Between the front and rear wheel of a robotic mower, a foot could reach the blade from the side. This guard closes that gap, and grass must still pass. Heights are from the ground, x from the blade's axis, y from midway between the axles.

- Fixing: a flat pad on the tub at x = 116.5, with 4.2 mm screws at y = ±14, height 76. The tub's floor is at 56.
- Blade: 125 mm radius, sweeping heights 42 to 49.5.
- Tyres: axles at y = ±78.75, height 85. Drums of 60 mm radius begin at x = 129; beyond 66 mm radius, paddles begin at x = 133.4 and reach 85 mm.
- Load: the mower slides sideways against a stone, 50 N inward at one tip. The guard must not reach the blade.
- Keep at least 15 mm off the ground.
- Wet grass, stones; 6,000 a year.

There are only 8.4 mm between blade and paddles, so the guard is a thin plate that cranks outward under the tub. Its inner face is at x = 128.2, 3.2 mm from the blade, and at 3.2 mm thick it leaves about 2 mm to the paddles.

Moulded PA6-GF30 gives stiffness and survives stones. Three prongs, each about 9.5 mm wide after draft, with gaps of about 9.5 mm, hang down to 19 mm above the ground. Grass passes between them and a toe doesn't.

The 50 N on one tip bends that prong over 19 mm. Its root, thinned by two grooves, sees about 82 MPa, near the limit of damp material at roughly 100. The 34 mm neck above sees about 33 MPa.

Two gussets stiffen the crank. Below them the neck moves in by about 0.4 mm at blade height, well inside the 3.2 mm gap.

CAD program (CadQuery, mm):

```python
"""Guard comb.

X runs along the mower from midway between the axles (the brief's y), Y up from the axles' height, 85 over the ground,
and Z outward from the blade's axis (the brief's x).
"""

import math
import cadquery as cq

BOTH = (1, -1)
DRAFT = 1.0
BIG_CLEAR = 4.8
AXLE_Z = 85
TUB_Z = 56
SIDE_PAD_X = 116.5
COMB_SCREW = (14, -9)  # (along the mower, height over the axles)
COMB_X, COMB_THICK, COMB_PITCH, COMB_PRONG, COMB_BAR_Z, COMB_TIP_Z = 128.2, 3.2, 19, 10, 40, 19
COMB_NECK, COMB_GUSSET = 34, 6


def tan(degrees):
    return math.tan(math.radians(degrees))


def level(z):
    return cq.Workplane("XY", origin=(0, 0, z))


COMB_SCREWS = [(e * COMB_SCREW[0], COMB_SCREW[1]) for e in BOTH]


def comb_back():
    """The comb's inner face from top to bottom, as (height over the axles, distance from the middle)."""
    return [(COMB_SCREW[1] + 8, SIDE_PAD_X), (TUB_Z + 4 - AXLE_Z, SIDE_PAD_X), (TUB_Z - AXLE_Z, COMB_X), (COMB_TIP_Z - AXLE_Z, COMB_X)]


thick, bar, tip, half = COMB_THICK, COMB_BAR_Z - AXLE_Z, COMB_TIP_Z - AXLE_Z, COMB_PITCH + COMB_PRONG / 2
back = comb_back()
(ear, screw), top = COMB_SCREW, back[0][0]
right = [(ear + 6, top), (ear + 6, screw - 8), (COMB_NECK / 2, screw - 14), (COMB_NECK / 2, bar + 5), (half, bar), (half, tip), (half - COMB_PRONG, tip), (half - COMB_PRONG, bar - 2), (COMB_PRONG / 2, bar - 2), (COMB_PRONG / 2, tip)]

front = [(v + (2 if 0 < k < 3 else 0), w + thick) for k, (v, w) in enumerate(back)]
comb = cq.Workplane("YZ").polyline(back + front[::-1]).close().extrude(30, both=True)

corners = right + [(-u, v) for u, v in right[::-1]]
face = cq.Sketch().polygon(corners + corners[:1]).vertices().fillet(1.5)
comb = comb.intersect(level(SIDE_PAD_X).placeSketch(face).extrude(COMB_X + thick - SIDE_PAD_X, taper=DRAFT))

# two grooves leave three ribs on each prong
grooves = (
    level(COMB_X + thick)
    .pushPoints([(u + s * 1.8, (bar + tip) / 2 - 3) for u in (-COMB_PITCH, 0, COMB_PITCH) for s in BOTH])
    .rect(2, bar - tip + 2)
    .extrude(-1, taper=5)
)
comb = comb.cut(grooves)

gusset = [(back[1][0] + 1, SIDE_PAD_X + 1.5), (back[2][0] + 1.4, COMB_X + 1), (back[2][0] + 2, COMB_X + thick), (top - 2, SIDE_PAD_X + thick), (top - 2, SIDE_PAD_X + 1.5)]
for u in (-COMB_GUSSET, COMB_GUSSET):  # gussets keep the comb off the blade
    sides = [
        cq.Wire.makePolygon([cq.Vector(u + s * (1 - (w - SIDE_PAD_X) * tan(DRAFT)), v, w) for v, w in gusset], close=True)
        for s in BOTH
    ]
    comb = comb.union(cq.Workplane(obj=cq.Solid.makeLoft(sides, True)))

holes = level(SIDE_PAD_X + thick).pushPoints(COMB_SCREWS).circle(BIG_CLEAR / 2).extrude(-thick, taper=DRAFT)
comb = comb.cut(holes)

result = comb
```
